This carrier holds the contact spring of a potentiometer and turns with a shaft at up to 2,000 degrees per second; 1,000 are needed a year. It presses onto a soft, slightly oversize coupling with a nominal 30 mm round body and five lugs, 3 mm wide, reaching 16.5 mm from the axis at 60 degree steps with the sixth place empty, and sits between the coupling's rim, which is the datum, and a barb 3.8 mm above it. The spring stands 3.2 mm high from its foot to a fixed track 5.7 mm above the datum, touches it along one radius, which seen from the track lies 30 degrees clockwise of the empty lug place, and is held by two 2.2 x 4.5 tapping screws 12 mm to the clockwise side of that radius, 22.5 and 28.5 mm out; a fixed boss lies 2.5 mm below the datum, and a fixed ring surrounds everything at 35.5 mm radius.

The spring's foot must keep its height and angle for the signal to stay true, so the carrier is moulded in stiff, glass-filled PBT.

A ring, 37 mm across and 3.7 mm high, fits between rim and barb. Its bore copies the coupling's body and lugs at nominal size, and the oversize soft coupling fills it without play.

One arm reaches out to 32 mm. It is 2.5 mm thick because the track's height less the spring's, 5.7 − 3.2, puts the foot exactly there. Its rounded outer corner passes at 34.5 mm radius, 1 mm inside the fixed ring.

The arm alone is too thin for a 4.5 mm screw. Two bosses, 4.6 mm across, hang 1.9 mm below it and give 4.4 mm of depth, still 0.6 mm clear of the fixed boss. The pilot holes are 1.7 mm. A 1 mm radius joins arm and ring.

The part in CadQuery (millimetres):

```python
"""Wiper carrier."""

import cadquery as cq

DRAFT = 0.5
DRIVE_FLAT_L = 6
COUPLING_D = 30
COUPLING_LUGS, COUPLING_LUG_STEP, COUPLING_LUG_W, COUPLING_LUG_R = 5, 60, 3, 16.5  # one place stays empty, so that the carrier fits one way only
CARRIER_D, CARRIER_H, ARM_T, ARM_X, ARM_R, ARM_BOSS_D, ARM_BOSS_H = 37, 3.7, 2.5, (-14.5, 1), 32, 4.6, 1.9
WIPER_REACH = 9
WIPER_PILOT = 1.7
WIPER_SCREWS = [(-WIPER_REACH - 3, -r) for r in (22.5, 28.5)]


def lugged():
    lug = cq.Sketch().rect(COUPLING_LUG_W, COUPLING_LUG_W).vertices().fillet(0.7)
    return (
        cq.Sketch()
        .circle(COUPLING_D / 2)
        .parray(COUPLING_LUG_R - COUPLING_LUG_W / 2, 0, (COUPLING_LUGS - 1) * COUPLING_LUG_STEP, COUPLING_LUGS)
        .each(lambda loc: lug.moved(loc))
        .reset()
        .clean()
    )


arm = (
    cq.Sketch()
    .push([(sum(ARM_X) / 2, -ARM_R / 2)])
    .rect(ARM_X[1] - ARM_X[0], ARM_R)
    .reset()
    .vertices("<Y")
    .fillet(2)
    .reset()
)

carrier = (
    cq.Workplane("XY")
    .circle(CARRIER_D / 2)
    .extrude(CARRIER_H, taper=2 * DRAFT)
    .union(cq.Workplane("XY").placeSketch(arm).extrude(ARM_T, taper=2 * DRAFT))
)
# the corner between the arm and the rim
carrier = carrier.edges(
    cq.selectors.BoxSelector(
        (ARM_X[0] - 1, -CARRIER_D / 2 - 0.1, ARM_T / 4),
        (ARM_X[1] + 1, 0, ARM_T + 0.1),
    )
).fillet(1)
carrier = carrier.cut(cq.Workplane("XY").placeSketch(lugged()).extrude(DRIVE_FLAT_L, taper=DRAFT))
carrier = carrier.union(
    cq.Workplane("XY").pushPoints(WIPER_SCREWS).circle(ARM_BOSS_D / 2).extrude(-ARM_BOSS_H, taper=2 * DRAFT)
)
carrier = (
    carrier.copyWorkplane(cq.Workplane("XY", origin=(0, 0, ARM_T)))
    .pushPoints(WIPER_SCREWS)
    .hole(WIPER_PILOT)
)

result = carrier
```
